Design the renewable surface on which a pump's mechanical seal sits, so that a worn seal never costs a shaft. Positions run from the shaft's shoulder toward the impeller.

- Shaft: 27.98 mm diameter from 0 to 47 mm, with a 2 mm lead-in at its end. The shoulder's face is 32.4 mm across.
- Impeller: its hub is clamped against the part at 50 mm, and a key drives it directly from the shaft.
- Seal: made for 34.925 mm diameter. Its rubber bellows grips from 37 to 46 mm and is pushed on from the impeller end.
- Pump cover: a fixed 38 mm hole surrounds the part from 9 to 16 mm.
- Thrust of 900 N passes from the hub to the shoulder, at 1760 rpm.
- Water at 120 °C and up to 12 bar surrounds the impeller end. None may creep out along the shaft.
- Fitters change it on site.
- We need 300 a year.

Rust under the bellows would let water past, so the sleeve is 303 stainless steel, which also turns easily. It is made from hollow bar and polished where the seal sits.

The bore is 28 mm, which slides over the shaft with 0.02 mm of play. The outside is 34.925 mm for the seal, leaving a wall of 3.5 mm. At 50 mm long the sleeve stands 3 mm beyond its seat on the shaft, so the hub clamps the sleeve and not the shaft's step. On the shoulder, 900 N over π/4 × (32.4² − 28.8²) = 173 mm² is 5 MPa, before the clamping force is added.

An O-ring in the bore stops water creeping along the shaft. Its groove is 31.1 mm in diameter and squeezes a 2 mm cord by 22%. Cutting it in the sleeve leaves the shaft at full section. It lies 40 mm from the shoulder, still on the shaft's full diameter.

A 1.5 mm long taper at the impeller end lets the bellows slide on without being cut.

The model, in OpenSCAD:

```openscad
// Shaft sleeve. Clamped between the shaft's shoulder and the impeller, with an O-ring in its bore; the seal goes on over its lead-in

$fn = 96;

// IMPELLER_X, HUB_BACK, HUB_NOSE and SLEEVE_X count along the shaft from the middle of the pump's volute.
// The sleeve itself is drawn from the shaft's shoulder, at z = 0, up toward the impeller
IMPELLER_X = -16;  // middle of the impeller's outlet
HUB_BACK = IMPELLER_X - 32;
HUB_NOSE = HUB_BACK - 6;  // the hub's nose carries the seal's spring holder, and bears on the sleeve
SLEEVE_D = 34.925;
SLEEVE_X = -104;
SLEEVE_GROOVE_D = 31.1;
SLEEVE_GROOVE_W = 2.65;
SLEEVE_GROOVE_AT = 40;
SLEEVE_BORE = 28;

SLEEVE_L = HUB_NOSE - SLEEVE_X;

// Half section (r, z): down the outside, then up the bore
module sleeve_section() {
    polygon([
        [SLEEVE_D / 2 - 0.4, SLEEVE_L],
        [SLEEVE_D / 2, SLEEVE_L - 1.5],
        [SLEEVE_D / 2, 0.3],
        [SLEEVE_D / 2 - 0.3, 0],
        [SLEEVE_BORE / 2 + 0.4, 0],
        [SLEEVE_BORE / 2, 0.4],
        [SLEEVE_BORE / 2, SLEEVE_L - 0.2],
        [SLEEVE_BORE / 2 + 0.2, SLEEVE_L]
    ]);
}

module sleeve() {
    difference() {
        rotate_extrude()
            sleeve_section();

        // O-ring groove
        translate([0, 0, SLEEVE_GROOVE_AT])
            cylinder(d = SLEEVE_GROOVE_D, h = SLEEVE_GROOVE_W, center = true);
    }
}

sleeve();
```
